A hub motor turns its wheel by pushing back on a fixed axle, and on each side of the wheel one of these parts must pass that reaction to the fork. It must also keep the axle from dropping out of the fork's open slot if a nut works loose. The axle is M12 with two upright flats 9.9 mm apart. Measured from its centre, the fork's face is 25 mm wide and flat from 16 mm below to 25.7 mm above, with an M5 thread 19 mm above. An M12 nut, 18 mm across flats, clamps over the part and has to turn freely past the M5 screw's head. The motor's peak is 30 N m, shared by two parts. They live in mud and water, and 160 are made a year.

Each plate takes 15 N m, which its screw holds with 15 / 0.019 = 790 N. The axle's flats are the harder spot. They are only about 6.8 mm long across the plate, so the torque presses on their corners with roughly 15 / 0.0068 = 2200 N. Soft plate would be chewed open as the motor reverses.

I therefore laser-cut the part from 5 mm 420 stainless and harden it to about 45 HRC. It needs no plating in mud.

The opening is a 12.2 mm circle cut off by flats 10.1 mm apart. It slips over the thread but turns only slightly on the axle. Being closed all round, it also holds the axle up in its slot. A 5.2 mm hole takes the M5 screw with little play.

The plate is 23 mm wide, inside the fork's face, and narrows toward the screw. Its top is 25.5 mm above the axle, just within the flat seat.

CAD program (CadQuery, mm):

```python
"""Torque plate. Keyed on the axle's flats and screwed to the fork: takes the motor's reaction, and keeps the wheel in its dropouts."""

import cadquery as cq

SPACER_BORE = 5.2
THICK_T = 5
AXLE_D = 12
AXLE_FLATS = 10
TORQUE_ARM = 19
TORQUE_PLAY = 0.1
FORK_T = 25

w = FORK_T / 2 - 1
arm = (
    cq.Workplane("XY")
    .polyline([(-w, -w), (w, -w), (w, 6), (6, TORQUE_ARM + 6.5), (-6, TORQUE_ARM + 6.5), (-w, 6)])
    .close()
    .extrude(THICK_T)
)
arm = arm.edges("|Z and (not (<Y or >Y))").fillet(10)
arm = arm.edges("|Z and >Y").fillet(5)
arm = arm.edges("|Z and <Y").fillet(w - 1)
arm = (
    arm.faces(">Z")
    .workplane(origin=(0, 0, 0))
    .pushPoints([(0, TORQUE_ARM)])
    .hole(SPACER_BORE)
)

axle = (
    cq.Workplane("XY")
    .circle(AXLE_D / 2 + TORQUE_PLAY)
    .extrude(THICK_T)
    .intersect(cq.Workplane("XY").rect(AXLE_FLATS + TORQUE_PLAY, 2 * AXLE_D).extrude(THICK_T))
)

result = arm.cut(axle)
```
